Design the bearing block on which a robot's wheel arm swings 7 degrees each way. Dimensions are from the pivot axis at the block's middle, y toward the wheel.

The block stands on a 3 mm steel floor 12 mm below the axis. M6 screws come up through it at y 14 and 30. Reamed holes in the floor place the block by a 4 mm dowel at (−12, 13) and a diamond pin with a 4 mm shank at (12, 32). Two flanged bushes, 10 mm inside, 12 mm outside, 10 mm long and with 1 mm flanges, are pressed in from the sides. The arm's cheeks are 37.9 mm apart inside, and its underside passes 22.5 mm above the axis when level. The bends between them have a 3 mm inside radius. The wheel twists the arm with up to 11 N m about its length. It runs indoors, and 6,000 are needed a year.

The twist decides the width. The block is 35.5 mm wide, which with both flanges fills the arm to 0.4 mm and sets the bushes 26.5 mm apart. From the twist each then carries 11,000 / 26.5 = 415 N, or 4.6 MPa on its 10 × 9 mm, modest for a plain bush.

I saw it from 6061 flat bar and mill it. Both cheeks are faced and the 12 mm bore is reamed through, so the two bushes share one axis. The block is 50 mm long and 28 mm high. Its top is 16 mm above the axis, and at full droop the arm's flat underside clears its rear edge by nearly 2 mm. The arm's bends come closer, to 0.9 mm from that edge's two corners.

The foot has two M6 threads and two blind seats, reamed to 3.98 mm for a press fit. These lie on a diagonal 30.6 mm apart, which sets the wheel's direction better than two holes in line across the width could. Chamfers lead in bushes and pins.

The model, in build123d:

```python
"""Pivot block. The origin is the middle of its foot, with the pivot axis at y = -13, z = 11.96.

FLOOR_Z, FLOOR_TOP, PIVOT_Y, PIVOT_Z, BLOCK_Y and BLOCK_SCREWS are places in the robot: y from the level wheel's axle, z from the ground.
"""

from build123d import *

UP = (0, 0, 1)
ON = (Align.CENTER, Align.CENTER, Align.MIN)
PLATE = 3.04
DOWEL_SEAT = (3.98, 8)
DOWEL_PILOT = (3.8, 10)
DRILL_POINT = 0.3  # height of a 118 degree point, in diameters
FLOOR_Z = 36
FLOOR_TOP = FLOOR_Z + PLATE
PIVOT_Y = -100
PIVOT_Z = 51
BLOCK, BLOCK_Y, BLOCK_SCREWS, BLOCK_BORE = (35.5, 50, 28), -87, (-86, -70), 12
BLOCK_DOWELS = [(-12, 0), (12, 19)]


def at(x, y, z, way=UP):
    """A place whose z axis points the given way."""
    return Location(Plane((x, y, z), x_dir=(0, 0, -way[0]) if way[0] else (1, 0, 0), z_dir=way))


def dowel_seats(points):
    """Blind reamed holes in the underside of a block, each with a lead-in and the drill's point."""
    (d, depth), (core, deep) = DOWEL_SEAT, DOWEL_PILOT
    corners = [(0, 0), (d / 2 + 0.3, 0), (d / 2, 0.3), (d / 2, depth), (core / 2, depth), (core / 2, deep), (0, deep + core * DRILL_POINT)]
    seat = Solid.revolve(Face(Wire.make_polygon([(r, 0, z) for r, z in corners])), 360, Axis.Z)
    return [seat.moved(Pos(*point)) for point in points]


with BuildPart() as block:
    Box(*BLOCK, align=ON)
    with Locations(*[at(way * BLOCK[0] / 2, PIVOT_Y - BLOCK_Y, PIVOT_Z - FLOOR_TOP, (way, 0, 0)) for way in (-1, 1)]):
        CounterSinkHole(BLOCK_BORE / 2, BLOCK_BORE / 2 + 0.3, counter_sink_angle=90)  # H7
    with Locations(*[(0, y - BLOCK_Y) for y in BLOCK_SCREWS]):
        Hole(6 / 2)
    add(dowel_seats(BLOCK_DOWELS), mode=Mode.SUBTRACT)

result = block.part
```
